Two of these sheets, 12 mm apart, make the sealed window in a laboratory refrigerator's door.
- Door frame: the opening that holds the glass is 544 mm wide and 1,367 mm high. A front lip hides 10 mm of it at the sides and 13 mm at top and bottom.
- The glass stands on two rubber blocks, 3 mm high.
- A spacer and sealant run round the edge between the sheets, within 8 mm of the glass edge.
- The door hangs on side hinges and closes by a light spring, so weight counts.
- 5 °C on one side, 25 °C on the other.
- Trolleys will hit it. Broken glass must not cut anyone.
- Stock must be easy to see. 6,000 a year.

Knocks and the demand for harmless fragments settle the glass: soda-lime float, cut to size, edge-ground and then toughened, so that it breaks into small blunt pieces. Nothing can be cut afterwards, so the sheet is a plain rectangle with no holes or notches, and the frame does all the holding.

It is 540 × 1,361 mm. That leaves 2 mm at each side and 3 mm above and below, the lower 3 mm being the blocks. The edges never touch the frame, which is where toughened glass is easiest to break. The lip still covers 8 mm of glass at the sides and 10 mm at top and bottom, enough to hide spacer and sealant.

At 4 mm thick, a sheet weighs 0.54 × 1.361 × 4 × 2.5 = 7.35 kg. Going to 6 mm would add over 7 kg to the door for the pair and hardly improve insulation, which comes from the gap.

The model, in build123d:

```python
"""Pane."""

from build123d import *

ON_BASE = (Align.CENTER, Align.CENTER, Align.MIN)
WIDTH = 594
SIDE = WIDTH / 2
DOOR_LOW = 94
DOOR_HIGH = 1527
STILE_BODY = 25
RAIL_BODY = 33
PANE = 4
SETTING = 3
PANE_X, PANE_LOW, PANE_HIGH = SIDE - STILE_BODY - 2, DOOR_LOW + RAIL_BODY + SETTING, DOOR_HIGH - RAIL_BODY - SETTING
PANE_SIZE = (2 * PANE_X, PANE_HIGH - PANE_LOW)

with BuildPart() as pane:
    Box(*PANE_SIZE, PANE, align=ON_BASE)

result = pane.part
```
